A machine's hood, folded from 1.5 mm 304 sheet, is open at its right front corner, and this part closes it. From the middle of the cabinet's lower front edge, the opening slopes from 310 mm back at 374 mm height to 395 mm back at 571 mm. The hood's side wall has its inner face 548.5 mm to the right. Towards the middle, an instrument panel stands 415 mm back and ends 262 mm right of centre; the space between slope and panel must be closed off too. A wafer cassette stands in front, 316 to 494 mm right of centre and up to 436 mm high. A robot draws wafers backwards out of it, so that way must stay clear. Only hands load the part. Twenty a year.

One sheet can close both the slope and the side of the instrument panel. I take 1.5 mm stainless 304, the hood's own sheet, so it welds in and brushes to the same finish. The sloping face runs in from the hood's side wall, then folds once, 264 mm from the middle, into a cheek that reaches back to the instrument panel with 2 mm to spare beside it.

The wafers need a window at the foot of the slope. It is cut 85 mm up the sheet, which is 78 mm in height, so its upper edge lies at 452 mm, 16 mm over the cassette. It runs from 525 mm right of centre in to the fold. A strip 23.5 mm wide stays at the outer edge and is welded to the hood's side wall, which carries the face. The strip ends 0.8 mm above the foot of the opening and rests on nothing.

The upper outer corner is notched to clear the hood's bend. Laser cutting gives the window and notch in the flat.

The model, in FreeCAD:

```python
"""Right hood front."""

import math
import FreeCAD as App
import Part
from FreeCAD import Vector

SKIN = 1.5  # stainless covers
TUBE = 25
HALF_W = 550
BASE_H = 347
LID_Z = BASE_H + 2
LID_RAIL_TOP = LID_Z + TUBE
HOOD_FOOT, HOOD_BROW, HOOD_TOP = 310, 395, 571
HOOD_CHEEK_Y = 264
PANEL_X = 415


def slope_place(low, high):
    """z up a sloping front, x into it."""
    run, rise = high[0] - low[0], high[1] - low[1]
    return App.Placement(Vector(low[0], 0, low[1]), App.Rotation(Vector(0, 1, 0), math.degrees(math.atan2(run, rise))))


HOOD_SLOPE = slope_place((HOOD_FOOT, LID_RAIL_TOP), (HOOD_BROW, HOOD_TOP))


def block(x0, x1, y0, y1, z0, z1):
    return Part.makeBox(x1 - x0, y1 - y0, z1 - z0, Vector(x0, y0, z0))


def folded(end, corner, depth, t):
    """The section of a bent sheet: down along y from end to corner, then along x to depth; the inside radius is t."""
    r = 2 * t
    mid = math.sqrt(0.5)
    centre = Vector(r, corner + r, 0)
    outside = [centre + Vector(-r, 0, 0), centre + Vector(-r * mid, -r * mid, 0), centre + Vector(0, -r, 0)]
    inside = [centre + Vector(0, -t, 0), centre + Vector(-t * mid, -t * mid, 0), centre + Vector(-t, 0, 0)]
    ends = [Vector(depth, corner, 0), Vector(depth, corner + t, 0), Vector(t, end, 0), Vector(0, end, 0)]
    return Part.Face(Part.Wire([
        Part.Arc(*outside).toShape(),
        Part.makeLine(outside[2], ends[0]),
        Part.makeLine(ends[0], ends[1]),
        Part.makeLine(ends[1], inside[0]),
        Part.Arc(*inside).toShape(),
        Part.makeLine(inside[2], ends[2]),
        Part.makeLine(ends[2], ends[3]),
        Part.makeLine(ends[3], outside[0]),
    ]))


def make_left_hood_front():
    """The sloping front and, folded back from it, the cheek beside the instrument panel."""
    slope = math.hypot(HOOD_BROW - HOOD_FOOT, HOOD_TOP - LID_RAIL_TOP)
    corners = [HOOD_SLOPE.multVec(Vector(x, 0, z)) for x, z in ((2 * SKIN, 1.5), (0, 1.5), (0, slope - 1.7), (2 * SKIN, slope - 1.7))]
    sheet = folded(HALF_W - SKIN, HOOD_CHEEK_Y, 120, SKIN).extrude(Vector(0, 0, 260))
    part = sheet.transformed(HOOD_SLOPE.toMatrix())
    points = corners + [Vector(PANEL_X, 0, corners[3].z), Vector(PANEL_X, 0, corners[0].z)]
    outline = Part.Face(Part.makePolygon(points + points[:1]))
    part = part.common(outline.extrude(Vector(0, HALF_W, 0)))
    notch = block(-1, 3, HALF_W - 2 * SKIN, HALF_W, slope - 3.5, slope)  # clears the hood's bend
    return part.cut(notch.transformed(HOOD_SLOPE.toMatrix()))


part = make_left_hood_front().mirror(Vector(0, 0, 0), Vector(0, 1, 0))
opening = block(-1, 3 * SKIN, TUBE - HALF_W, 1 - HOOD_CHEEK_Y, -5, 85)  # window behind the cassette, for the wafers
part = part.cut(opening.transformed(HOOD_SLOPE.toMatrix()))

result = part
Part.show(result)
```
